- Closes the open side of a clamp that joins the two ends of a toothed belt, so that they can't creep out sideways.
- Datum: the middle of the clamp, on the belt's pitch line.
- The belt is 15 mm wide in a slot 15.4 mm deep. The slot is open from 2.8 mm below the line to 1 mm above it, along the clamp's full 104 mm.
- The clamp's face reaches at least 5 mm above the line. Below, it reaches 6 mm, or 13 mm within 40 mm of the middle.
- M3 threads, 7 mm deep, can be placed in that lower part.
- The clamp slides past a wall 3.8 mm from its face.
- Sideways push from the belt: about 50 N.
- It comes off at each belt change, through a window. 400 a year.

The 3.8 mm gap to the wall decides the thickness. A 1 mm plate with M3 button heads of 1.65 mm takes 2.65 mm and leaves over 1 mm of running clearance.

The plate is 80 x 18 mm and follows the clamp's lower outline. It covers the slot for 40 mm each side of the joint, which holds eight teeth of each belt end. Two 3.4 mm holes sit 28 mm either side of the middle and 8 mm below the pitch line, so the screws stay clear of the slot.

The belt's push acts about 7 mm above the screws. Each screw holds half of it, through a strip of plate some 20 mm wide less the hole: 25 N x 7 mm / 2.8 mm³ = 63 MPa. Spread along the 80 mm, the push also bends the plate between the screws: (25 N x 28 mm - 25 N x 20 mm) / 3 mm³ = 67 MPa. Stainless 304 yields at about 210 MPa, so it takes that easily at 1 mm, and it needs no coating. The blank is laser-cut and tumbled, so that no burr meets the belt.

CAD program (FreeCAD, mm):

```python
"""Belt keeper. Lies on the drive clamp's open side at z = 0, over both ends of the belt."""

import FreeCAD as App
import Part
from FreeCAD import Vector

SIDES = (-1, 1)  # left and right of the middle, along the belt
CLEAR = {3: 3.4, 4: 4.5, 5: 5.5, 6: 6.6, 8: 9, 10: 11, 12: 13.5, 14: 15.5}  # ISO 273 medium
DRIVE_BACK = 5
KEEPER, KEEPER_SCREWS = (80, 18, 1), [(way * 28, -8) for way in SIDES]  # closes the drive clamp's slot


def holes(shape, spots, d, depth):
    return shape.cut([Part.makeCylinder(d / 2, depth, Vector(x, y, 0)) for x, y in spots])


length, width, t = KEEPER
keeper = Part.makeBox(length, width, t, Vector(-length / 2, DRIVE_BACK - width, 0))
corners = [e for e in keeper.Edges if abs(e.CenterOfMass.z - t / 2) < 1e-6]
keeper = keeper.makeFillet(2, corners)
keeper = holes(keeper, KEEPER_SCREWS, CLEAR[3], t)

result = keeper
Part.show(result)
```
